The touchscreen casing of a hospital robot stands on a formed plastic roof that is wiped with wet cloths. Water must not get through the holes beneath the casing into the electronics.

Datum: centre of the cable hole, y toward the rear.

- To be enclosed: the cable hole, 22 mm, and four 5 mm screw holes at (±95, −16) and (±95, 4).
- The casing's foot is flat over x = ±110 and from y = −50 to 20.
- Four M4 screws draw the foot hard onto the roof. A groove in the foot, cut to suit this seal, leaves it 1.3 mm of height.
- The roof is vacuum formed and not perfectly flat.
- The casing comes off for service, and the seal should stay with it.
- 150 a year.

One ring round all five holes needs a single seal and keeps the screw holes dry as well.

A formed roof is uneven, so the seal must be soft: closed-cell foam, 2 mm thick. In 1.3 mm of height it is squeezed by 35 percent. It can follow hollows in the roof and still press, while the casing itself bears on the roof and the screws stay tight.

The ring is 215 × 50 mm outside with a band 4 mm wide. Its centre lies 7 mm in front of the cable hole, so it runs from y = −32 to 18 and stays on the flat of the foot. Inside, 207 × 42 mm are free, and the screw holes keep 6 mm from the band at the ends. The corners are rounded, 7 mm outside and 3 inside, so the band keeps its width round them.

It is cut by laser from sheet, which needs no die at this number, and is glued into the groove so that it lifts off with the casing.

The model, in build123d:

```python
"""Housing gasket. The origin is at the ring's centre, 7 mm in front of the cable hole."""

from build123d import *

FOAM_T = 2
HOUSING_GASKET = (215, 50, 4)


def windows(points, length, width, radius):
    with Locations(*points):
        RectangleRounded(length, width, radius, mode=Mode.SUBTRACT)


def gasket_plan(size, play=0):
    length, breadth, width = size
    with BuildSketch() as plan:
        RectangleRounded(length + 2 * play, breadth + 2 * play, width + 3 + play)
        windows([(0, 0)], length - 2 * (width + play), breadth - 2 * (width + play), 3 - play)
    return plan.sketch


size = HOUSING_GASKET

with BuildPart() as gasket:
    extrude(gasket_plan(size), amount=FOAM_T)

result = gasket.part
```
